A sealed key switch and a warning lamp have to be mounted on the side of an electronics box on a robot's arm, but the switch reaches 26 mm behind its flange, while circuit boards stand only 18 mm behind the box's outer face. A mount is needed to carry both, 50 a year, since the opposite side has one for a plain socket with the same flange. Taking the switch's axis as datum and looking from inside the box, the lamp is 27 mm to the right and 16 mm up, with an M10 stem and a 14 mm head; the switch has a 26.2 mm square flange, an 18 mm hole and M3 screws on a 20.6 mm square, which thread into the box's 4 mm wall. Another connector's flange begins 39 mm to the right, the box ends 32 mm above, and a label begins 23 mm below.

The switch is 8 mm too deep for the box. A spacer of 14 mm brings its end 6 mm clear of the boards, which leaves room for its wires.

I cut it from 14 mm 6061 plate by laser, then drill and tap it. Solid plate gives a flat sealing face on both sides, and needs no folding or welding.

The outline is 53 x 42 mm. It leaves about 3 mm round the switch's flange and the lamp's head, and ends 2 mm short of the next connector.

The switch's four screws pass right through 3.4 mm holes into the box's wall, so they clamp switch and spacer together and no separate fixings are needed. The lamp is different: its stem screws into an M10 thread in the spacer itself, where there is far more depth than in the thin wall. Both large holes go straight through for the wires.

The model, in build123d:

```python
"""Switch plinth, seen from inside the box. The switch's axis stands at x = -26, y = 52, and z = 0 lies halfway through the thickness."""

from build123d import *

Z = Vector(0, 0, 1)
CLEAR = {3: 3.4, 4: 4.5, 5: 5.5, 6: 6.6, 8: 9, 10: 11, 12: 13.5}
SHELLS = {12: (26.2, 20.6, 19, 17.5, 26.2, 18), 14: (28.6, 23, 22.2, 20.6, 29.4, 21), 16: (31, 24.6, 25.4, 23.8, 32.5, 24)}
SIDE_SOCKETS = [(26, 50), (-26, 52)]
SIDE_BUTTON = (1, 68)
PLINTH = (53, 42, 14)
PLINTH_AT = (-15.5, 57)


def corners(length, width, centre=(0, 0)):
    return [(centre[0] + i * length / 2, centre[1] + j * width / 2) for i in (-1, 1) for j in (-1, 1)]


def pad(length, width, radius=0, z=0, centre=(0, 0), wall=0):
    """Sketch of a rectangle with round corners; with a wall, of a box section."""
    with BuildSketch(Plane.XY.offset(z)) as sketch:
        with Locations(centre):
            for inset, mode in ((0, Mode.ADD), (wall, Mode.SUBTRACT))[: 2 if wall else 1]:
                if radius > inset:
                    RectangleRounded(length - 2 * inset, width - 2 * inset, radius - inset, mode=mode)
                else:
                    Rectangle(length - 2 * inset, width - 2 * inset, mode=mode)
    return sketch.sketch


def bosses(points, d, length, way=Z, mode=Mode.ADD):
    with Locations(*[Plane(p, z_dir=way).location for p in points]):
        Cylinder(d / 2, length, align=(Align.CENTER, Align.CENTER, Align.MIN), mode=mode)


def holes(points, d, depth=None, way=-Z):
    """Holes from their mouths along way; without a depth, right through."""
    if depth is None:
        points, depth = [Vector(p) - way * 1000 for p in points], 2000
    bosses(points, d, depth, way, Mode.SUBTRACT)


def socket_screws(shell):
    return corners(SHELLS[shell][1], SHELLS[shell][1])


with BuildPart() as plinth:
    extrude(pad(*PLINTH[:2], 2, centre=PLINTH_AT), PLINTH[2] / 2, both=True)
    holes([SIDE_SOCKETS[1]], SHELLS[12][5])
    holes([Vector(SIDE_SOCKETS[1]) + Vector(p) for p in socket_screws(12)], CLEAR[3])
    holes([SIDE_BUTTON], 10)

result = plinth.part
```
